- Job: cover the base of a robotic camera, and keep the leads inside away from the parts that turn in its top.
- Datum: pan axis, z from the table, rear toward -y.
- Tray: rim radius 86.6 at z 4.5; screws rise at radius 81 and 45, 135, 205 and 335°, from faces at z 7.5. Its cheeks fill the rear, 134.6 wide, leaning in 2.5°, up to z 28.9. Between them its rear panel, from y -50 rearward, stands up to z 31.
- Turning platter: 98.6 across at z 54.5. Under it a hub with a stop lug sweeps out to radius 48, down to z 40. The platter's three screws, at radius 43, are driven from below, each in turn at 50°.
- Fixed drive housing: 75.8 across; four 6.2 mm legs at radius 45.5 and 30, 150, 210 and 330°; two M3 ears at (±43, 0), undersides at z 28.5.
- Jacks: tops at z 26.4, reaching forward to y -31.
- Drive's leads: the encoder's comes down at (0, 40.2); it and the motor's are clamped under this part, with 2.2 mm thread-forming screws at (-13.6, 41.1) and (11.8, 44.2).
- Front: oval window piece 59.7 x 24.7 at z 31.5; its board hangs from z 38, screws at (±17, 58).
- It carries no load from the head. Indoor use. 4,000 needed yearly.

The visible skin and the guard for the leads can be one moulding, because both draw along the pan axis. I use PC-ABS with a 2.5 mm skin. The only slide is at the front, for the window's recess.

The top opening is 101 mm across, which leaves 1.2 mm round the platter. From its edge a 2 mm wall runs down as a well. The well's floor lies from z 26.5 to 28.5, so it seats under the housing's two ears and closes off the lug above from the leads below. Over the jacks it would clear by only 0.1 mm, and it would run 4.5 mm into the top of the tray's rear panel, so there it steps up by 5.5 mm and clears the panel by 1 mm. Holes in the floor pass the housing and its legs.

The rear cut-out ends level at z 30, and the skirt stands over the plugs as a hood. Four bosses take screws from below. Ribs 1.2 mm thick stiffen the shoulder without thick roots in the visible face.

CAD program (CadQuery, mm):

```python
"""Dome."""

import math
import cadquery as cq

WALL = 2  # the well's wall and floor
CLEAR = {2: 2.2, 2.2: 2.5, 2.9: 3.3, 3: 3.4}  # clearance holes
COVER_PILOT = 1.7
COVER_BOSS = 4.8
SHELL_PILOT = 2.3
SHELL_BOSS = 6
CLAMP_L = 6
CLAMP_REACH = 8
BEND = 8
BASE_R, RIM_Z = 89.5, 4.5
CREASE_R, CREASE_Z, SKIRT_ARC = 67.3, 49, 72
RING_R, RING_Z, SHOULDER_ARC = 56, 54.1, 45
OPENING_R, OPENING_Z, OPENING_ROUND = 50.5, 54.5, 0.6
DOME_WALL = 2.5
GUARD_Z, GUARD_STEP, GUARD_STEP_Y, GUARD_PLAY, GUARD_ROUND = 26.5, 5.5, -28.5, 0.3, 1  # the well under the opening
GUARD_CLAMP_R, GUARD_BOSS_H, GUARD_SLOT, SENSOR_HEADING = 45, 7.5, 4, 140  # its clamps for the pan drive's leads
CUTOUT_X, HOOD_Z, CUTOUT_CORNER, CUTOUT_LEAN = 67.6, 30, 3.5, 2.5
WINDOW_W, WINDOW_H, WINDOW_Z = 60, 25, 31.5
WINDOW_SUNK = 0.1
WINDOW_T = 1.2
WINDOW_LEDGE = 2.5
DOME_SCREW_R, DOME_SCREW_AT = 81, (45, 135, 205, 335)
FRONT_Z = 38
FRONT_BOSS = (17, 58)
TRAY_RIM_Z = 7.5
RETURN_Y = -44
DRIVER_AT, DRIVER_D = 50, 5  # a screwdriver's way up through the well's floor to each platter screw in turn
LEG_R = 45.5
LEG_AT = (30, 150, 210, 330)
LEG_D = 6.2
CUP_R = 36
CUP_RIM_R = 37.9
PAN_READER_SOCKET = -40.2
LEAD_AT = 65
GATE_PAD = 11
DOME_EAR_R = 43
PLATTER_SCREW_R = 43


def tan(degrees):
    return math.tan(math.radians(degrees))


def polar(r, degrees):
    return (r * math.cos(math.radians(degrees)), r * math.sin(math.radians(degrees)))


def both_sides(at):
    return [at, (-at[0], at[1])]


def turn(body, degrees):
    """The body turned about the dome's axis."""
    return body.rotate((0, 0, 0), (0, 0, 1), degrees)


def spread(body, places):
    """A copy of the body at each place."""
    return cq.Workplane("XY").pushPoints(places).eachpoint(lambda loc: body.val().moved(loc))


def peg(d, start, end, draft=1.0):
    """A boss or core pin, d across at its tip (end), that widens toward its root (start)."""
    root_r = d / 2 + abs(end - start) * tan(draft)
    return (
        cq.Workplane("XZ")
        .polyline([(0, start), (root_r, start), (d / 2, end), (0, end)])
        .close()
        .revolve(360, (0, 0, 0), (0, 1, 0))
    )


def rib(x0, x1, t, start, end, draft=1.0):
    """A rib or pad from x0 to x1, t thick at its tip (end), that widens toward its root (start)."""
    grow = 2 * abs(end - start) * tan(draft)
    return (
        cq.Workplane("XY", origin=((x0 + x1) / 2, 0, start))
        .rect(abs(x1 - x0) + grow, t + grow)
        .workplane(offset=end - start)
        .rect(abs(x1 - x0), t)
        .loft(ruled=True)
    )


def skirt_r(z, inset=0.0):
    """Radius of the dome's skirt at a height."""
    dr, dz = CREASE_R - BASE_R, CREASE_Z - RIM_Z
    back = math.sqrt(SKIRT_ARC**2 / (dr**2 + dz**2) - 0.25)
    centre_r, centre_z = BASE_R + dr / 2 - dz * back, RIM_Z + dz / 2 + dr * back
    return centre_r + math.sqrt((SKIRT_ARC - inset) ** 2 - (z - centre_z) ** 2)


def dome_body(inset=0.0, bottom=RIM_Z):
    crease_z = CREASE_Z - 0.85 * inset
    top = OPENING_Z - inset + 0.15
    body = (
        cq.Workplane("XZ")
        .moveTo(0, bottom)
        .lineTo(skirt_r(bottom, inset), bottom)
        .radiusArc((skirt_r(crease_z, inset), crease_z), inset - SKIRT_ARC)
        .radiusArc((RING_R - 0.2 * inset, RING_Z - inset), inset - SHOULDER_ARC)
        .lineTo(OPENING_R - 2, top)
        .lineTo(0, top)
        .close()
        .revolve(360, (0, 0, 0), (0, 1, 0))
    )
    return turn(body, -90)


def porch(top, y, depth):
    """The rear cut-out, from y backward."""
    half = lambda z: CUTOUT_X - (z - RIM_Z) * tan(CUTOUT_LEAN)
    return (
        cq.Workplane("XZ", origin=(0, y, 0))
        .polyline([(-half(-5), -5), (half(-5), -5), (half(top), top), (-half(top), top)])
        .close()
        .extrude(depth)
        .edges("|Y and >Z")
        .fillet(CUTOUT_CORNER)
    )


def window_prism(inset, front=BASE_R + 5):
    """The oval at the dome's front, with draft for its slide."""
    back = BASE_R - 35
    flare = lambda y: (y - skirt_r(WINDOW_Z)) * tan(1)
    return (
        cq.Workplane("XZ", origin=(0, back, WINDOW_Z))
        .ellipse(WINDOW_W / 2 - inset + flare(back), WINDOW_H / 2 - inset + flare(back))
        .workplane(offset=back - front)
        .ellipse(WINDOW_W / 2 - inset + flare(front), WINDOW_H / 2 - inset + flare(front))
        .loft(ruled=True)
    )


def window_pocket(front=BASE_R + 5):
    """The window's recess and the opening behind it."""
    recess = window_prism(0, front).cut(dome_body(WINDOW_SUNK + WINDOW_T, 0))
    return window_prism(WINDOW_LEDGE, front - 1).cut(dome_body(DOME_WALL + 0.5, 0)).union(recess)


DOME_EARS = both_sides((DOME_EAR_R, 0))
SENSOR_DROP = cq.Location((0, -PAN_READER_SOCKET, 0), (0, 0, 1), SENSOR_HEADING)  # the pan encoder's lead hangs here, and turns along x
GUARD_CLAMP_SCREWS = [
    (place * cq.Location((x, CLAMP_REACH, 0))).toTuple()[0][:2]
    for place, x in (
        (cq.Location((0, 0, 0), (0, 0, 1), LEAD_AT), GUARD_CLAMP_R),
        (SENSOR_DROP, BEND + CLAMP_L / 2),
    )
]


def guard(inset=0.0):
    """The opening goes on downward as a well, whose floor shuts the turning hub and its stop lug off from the leads below.

    The floor steps up over the jacks. With an inset, the room inside the well."""
    floor, foot = GUARD_Z + inset, GUARD_STEP_Y + inset * tan(22.5)
    step = (
        cq.Workplane("YZ")
        .polyline([(foot + 1, floor - 1), (foot - GUARD_STEP, floor + GUARD_STEP), (-BASE_R, floor + GUARD_STEP), (-BASE_R, floor - 1)])
        .close()
        .extrude(BASE_R, both=True)
    )
    well = peg(2 * (OPENING_R + WALL - inset - (OPENING_Z - floor) * tan(1)), OPENING_Z + 1, floor)
    return (
        turn(well, -90)
        .cut(step)
        .edges()
        .filter(lambda e: e.geomType() != "LINE" and e.Center().z < floor + GUARD_STEP + 1)
        .fillet(GUARD_ROUND)
    )


def guard_openings():
    """The floor is piloted on the pan housing's cup and clocked by its legs; it passes the encoder's lead, two screws and the platter's driver."""
    top, bottom, bore = GUARD_Z + GUARD_STEP + WALL + 1, GUARD_Z - 1, CUP_RIM_R + GUARD_PLAY
    notch = lambda reach, wide, angle: turn(rib(CUP_R, reach, wide, top, bottom, 2), angle)
    openings = peg(2 * bore, top, bottom, 2)
    for angle in LEG_AT:
        openings = openings.union(notch(LEG_R, 4, angle))
    openings = openings.union(notch(bore + 0.6, GATE_PAD + 1, -90))
    openings = openings.union(notch(GUARD_SLOT / 2 - PAN_READER_SOCKET, 1.5 * GUARD_SLOT, 90))
    lead = rib(0, BEND - 0.5, GUARD_SLOT, top, bottom, 2)
    openings = openings.union(turn(lead, SENSOR_HEADING).translate((0, -PAN_READER_SOCKET, 0)))
    for places, d in (
        ([polar(LEG_R, angle) for angle in LEG_AT], LEG_D + 1.2),
        (DOME_EARS, CLEAR[3]),
        ([polar(PLATTER_SCREW_R, DRIVER_AT)], DRIVER_D),
    ):
        openings = openings.union(spread(peg(d, top, bottom, 1), places))
    return openings


def dome_ribs():
    """Screw bosses, stiffeners and the well on the dome's inside."""
    ribs = cq.Workplane("XY")
    for angle in DOME_SCREW_AT:
        ribs = ribs.union(spread(peg(SHELL_BOSS, CREASE_Z, TRAY_RIM_Z, 0.6), [polar(DOME_SCREW_R, angle)]))
        ribs = ribs.union(turn(rib(DOME_SCREW_R, BASE_R, 1.2, CREASE_Z, TRAY_RIM_Z + 1, 0.5), angle))
    for angle in (0, 40, 140, 180, 250, 290):
        ribs = ribs.union(turn(rib(OPENING_R + 1, BASE_R, 1.2, OPENING_Z, CREASE_Z - 1.5, 0.5), angle))
    return (
        ribs.union(spread(peg(COVER_BOSS, OPENING_Z, FRONT_Z, 0.6), both_sides(FRONT_BOSS)))
        .union(guard())
        .intersect(dome_body(DOME_WALL / 2))
    )


def make_dome():
    dome = (
        dome_body()
        .cut(dome_body(DOME_WALL, 0))
        .cut(window_pocket())
        .union(dome_ribs())
        .cut(guard(WALL))
        .edges("%CIRCLE")
        .edges(">Z")
        .fillet(OPENING_ROUND)
        .cut(guard_openings())
    )
    clamp_boss = peg(COVER_BOSS, GUARD_Z + WALL / 2, GUARD_Z + GUARD_BOSS_H, 1)
    clamp_pilot = peg(COVER_PILOT - 0.1, GUARD_Z, GUARD_Z + GUARD_BOSS_H - 1.3, 0.5)
    dome = dome.union(spread(clamp_boss, GUARD_CLAMP_SCREWS)).cut(spread(clamp_pilot, GUARD_CLAMP_SCREWS))
    dome = dome.cut(porch(HOOD_Z, RETURN_Y + 4, 60))
    shell_pilot = peg(SHELL_PILOT - 0.2, TRAY_RIM_Z, TRAY_RIM_Z + 15, 0.5)
    dome = dome.cut(spread(shell_pilot, [polar(DOME_SCREW_R, angle) for angle in DOME_SCREW_AT]))
    front_pilot = peg(COVER_PILOT - 0.15, FRONT_Z, FRONT_Z + 11, 0.5)
    return dome.cut(spread(front_pilot, both_sides(FRONT_BOSS)))


result = make_dome()
```
